Needed: the end cap of a small oil tank in a hydraulic floor jack, 2,000 a year.

- The tank is a steel tube, 76.2 mm outside with a 2 mm wall, lying level.
- An M8 bolt on the tank's axis pulls the cap on, with a copper sealing washer, 14 mm outside and 1 mm thick, under its head. A spacer sleeve on the bolt, 12.7 mm in diameter, stops the cap. The tube's end stands 2.4 mm further out than the sleeve's end.
- The seal is a flat rubber ring, 2 mm thick, pressed by the tube's end. It should be squeezed by 15 to 25%.
- The tank is vented; allow for 0.5 bar inside.
- The bolt may be tightened to 15 kN, all of it taken by the sleeve.
- A cover lies 42.4 mm above the tank's axis.

The pressure is trifling, about 200 N on the whole cap, so the groove sets the thickness. With the cap against the sleeve, the tube reaches 2.4 mm into it. A groove 4 mm deep leaves 1.6 mm for the rubber, a squeeze of 20%. In 7.94 mm plate, 3.9 mm of steel remains behind the groove.

The groove runs from 69.4 to 79 mm in diameter, which gives the tube's wall 1.4 mm of room on each side. The tube drops in without careful centring, and the groove's walls keep the rubber from creeping away.

An outside diameter of 82 mm leaves a 1.5 mm rim and passes 1.4 mm below the cover. The bolt's hole is 8.4 mm. Oil can seep past the sleeve's end into it, and the copper washer stops it there.

The disc is laser cut from S355 and the groove is milled, since its floor is the sealing face. It is blackened.

The model, in CadQuery:

```python
"""Tank cap."""

import cadquery as cq

SIDE = 7.94
BOLT_HOLE = 8.4
TANK_CAP = (82, SIDE)
TANK_GROOVE = (69.4, 79, 4)


def ring(inside, outside, z0, z1):
    return (
        cq.Workplane("XY", origin=(0, 0, z0))
        .circle(outside / 2)
        .circle(inside / 2)
        .extrude(z1 - z0)
    )


result = ring(BOLT_HOLE, TANK_CAP[0], 0, TANK_CAP[1]).cut(
    ring(*TANK_GROOVE[:2], 0, TANK_GROOVE[2])
)
```
